- Provides the ball for every ball joint in the suspension and steering of a 1/24 radio-controlled car.
- Datum: the seat face on the carrying piece. The ball's centre stands 2.4 mm above it.
- On 20 of the 21 in a car, a nylon cup snaps over the ball: socket 2.63 mm, mouth 2.4 mm, eye 2.1 mm high, open at the top by 2.1 mm. It tilts up to 15° either way. The last ball slides in a fork 2.64 mm wide.
- The carrying pieces are aluminium, 1.9 mm thick or more at the joint, with M1.6 threaded holes. In the tightest one a bearing ring lies 2.15 mm below the seat.
- It must be possible to tighten the part with its cup in place.
- Worst load: 23 N across the ball, at a front pushrod, from a knock on a wheel.
- Indoor use, carpet dust.
- 6,300 a year.

At 6,300 a year a heading die pays. The stud is headed from 23MnB4 with its key socket, the thread is rolled and the neck turned; then it is hardened to class 10.9 and nickel-plated.

The ball is 2.6 mm, which leaves 0.03 mm of play in the socket and still has to snap through the 2.4 mm mouth. Its top is cut flat 0.85 mm above the centre for a 1.3 mm hexagon, which a key reaches through the open cup.

The neck is 1.5 mm, so that the cup can tilt. Below it a 2.8 x 0.5 mm collar bears on the seat. A relief one pitch long, 1.15 mm across, lets the collar sit down fully. The stud reaches 2.05 mm below the seat and so stops 0.1 mm short of the bearing ring.

With no help from the collar, 23 N bends the relief most at its lower end, 2.75 mm below the ball's centre: 23 × 2.75 / 0.149 = 424 MPa, well below the steel's yield.

The part in OpenSCAD (millimetres):

```openscad
// Ball stud.

$fn = 96;
eps = 0.01;

M16 = 1.6;
PITCH = 0.35;
BALL = 2.6;
BALL_TOP = 0.85;
BALL_KEY = 1.3;
STUD_RISE = 2.4;  // rise: from the seat to the ball's centre
STUD_NECK = 1.5;
STUD_COLLAR = [2.8, 0.5];  // diameter, height
STUD_THREAD = 2.05;
STUD_RELIEF = 1.15;


module hexagon(across_flats) {
    circle(d = across_flats / cos(30), $fn = 6);
}


// The origin is the ball's centre. The rolled thread points to -z; a relief of one pitch lets the collar seat.
module ball_stud() {
    r = BALL / 2;
    neck = STUD_NECK / 2;
    collar = STUD_COLLAR[0] / 2;
    shoulder = STUD_COLLAR[1] - STUD_RISE;
    tip = -STUD_RISE - STUD_THREAD;
    root = STUD_RELIEF / 2;
    run_out = -STUD_RISE - PITCH;

    // the ball's arc, from its flat top down to the neck
    from = asin(BALL_TOP / r);
    to = -acos(neck / r);
    steps = 32;
    ball = [for (i = [0:steps]) let (a = from + (to - from) * i / steps) [r * cos(a), r * sin(a)]];

    difference() {
        rotate_extrude()
            polygon(concat(
                [[0, BALL_TOP]],
                ball,
                [
                    [neck, shoulder], [collar, shoulder],
                    [collar, -STUD_RISE], [root, -STUD_RISE],
                    [root, run_out], [M16 / 2, run_out],
                    [M16 / 2, tip], [0, tip]
                ]
            ));
        linear_extrude(BALL_TOP + eps)
            hexagon(BALL_KEY);
    }
}


ball_stud();
```
